This is the outer wall of a chain guard on the side of an outdoor robot, where it meets door frames and rubble first. It carries no chain load.

Set the datum midway between the two chain wheels, whose axes are 173.5 mm apart, with u along that line and v across it. Depths count from the guard's back plate. A stainless rim, 53 mm in outside radius about each axis and straight between, ends at 30 mm depth; your part closes it for good. Three pillars with M5 threads also end at 30 mm, at (33,0), (-33,0) and (0,22). A pad inside hangs from an M5 screw at (0,-22).

Each chain wheel is held by a screw with a 17.5 mm head on a 30 mm washer, and the head reaches 32.5 mm. Mechanics would like to get at these screws with the guard in place. 400 a year; left and right alike if possible.

A flat sheet does this job. I take 2 mm stainless 304, the rim's own material, laser-cut to the rim's outline so that the weld can be ground flush at the edge.

The sheet lies between 30 and 32 mm depth, but the wheel screws reach 32.5 mm. A closed sheet would hit them. So there is a 34 mm hole at each axis: the head stands in it, a key reaches the screw, and the 30 mm washer can come out too. The price is that water and dirt get in, so the chain must be a sealed one.

Four 5.5 mm holes take the M5 screws, three into the pillars and one for the pad. The outline and the hole pattern are symmetrical about both axes, so one part fits either side of the robot. It is painted once it is welded to the rim.

The part in CadQuery (millimetres):

```python
"""Case face. x is the brief's u and y its v; z = 0 is the sheet's inner face, at 30 mm depth."""

import cadquery as cq

COVER = 2
CENTRES = 173.5
CASE_R = 53
CASE_HOLE = 34
CASE_SCREWS = ((33, 0), (0, 22), (-33, 0), (0, -22))
CLEAR = {3: 3.4, 4: 4.5, 5: 5.5, 6: 6.6, 8: 9, 10: 11, 12: 13.5}

CASE_ENDS = [(-CENTRES / 2, 0), (CENTRES / 2, 0)]


def make_case_face():
    return (
        cq.Workplane("XY")
        .slot2D(CENTRES + 2 * CASE_R, 2 * CASE_R)
        .pushPoints(CASE_ENDS)
        .circle(CASE_HOLE / 2)
        .pushPoints(CASE_SCREWS)
        .circle(CLEAR[5] / 2)
        .extrude(COVER)
    )


result = make_case_face()
```
